- Yearly need: 6,500, for 13 joints in each rack carrier's lift linkage.
- Each joint is a fork of two 8 mm steel plates, 17 mm apart, with reamed 20 mm holes. The plates end in a 19 mm radius round the hole and may be drilled and tapped.
- Between them swings a 15 mm thick eye with a dry bush of 20 mm bore.
- Worst joint: 11.6 kN across the pin, swinging under load.
- The pin goes in from one side by hand, comes out the same way, and must neither turn nor creep in the fork.
- Dusty, indoors, no grease.

All wear should happen in the bush, so the pin is locked to the fork. I turn it from 42CrMo4 bar at 19.96 mm, which gives 0.04 mm of play for sliding in and for running. The fork is 33 mm across; the pin is 34 long under its head, so its 1 mm end chamfer lies outside the far plate.

Bending is modest: half the load at 12.5 mm, less the spread over the eye, gives 5.8 kN × 8.75 mm = 51 N m, or 65 MPa.

The head is 38 mm across, as wide as the fork's end, and 3 thick. A 4.5 mm hole at 14.5 mm radius takes one M4 screw into the plate. That screw stops both turning and creeping, and nothing has to be reached on the far side. The pins are tumbled and blackened, which adds almost nothing to the fit.

CAD program (CadQuery, mm):

```python
"""Link pin."""

import cadquery as cq

LINK_T = 8
THICK_T = 15
PIN_D = 20
RUN = 0.04
FORK_GAP = THICK_T + 2
GRIP = FORK_GAP + 2 * LINK_T
PIN_HEAD, PIN_TIP, KEEPER_R = (38, 3), 1, 14.5  # the link pins slide in, and a screw through the head keeps each in its fork
CLEAR = {3: 3.4, 4: 4.5, 5: 5.5, 6: 6.6, 8: 9, 10: 11}

KEEPER_HOLES = [(KEEPER_R, 0)]


def make_link_pin():
    return (
        cq.Workplane("XY")
        .circle((PIN_D - RUN) / 2)
        .extrude(-(GRIP + PIN_TIP))
        .faces("<Z")
        .chamfer(1)
        .union(cq.Workplane("XY").circle(PIN_HEAD[0] / 2).extrude(PIN_HEAD[1]))
        .faces(">Z")
        .workplane(origin=(0, 0, PIN_HEAD[1]))
        .pushPoints(KEEPER_HOLES)
        .hole(CLEAR[4])
    )


result = make_link_pin()
```
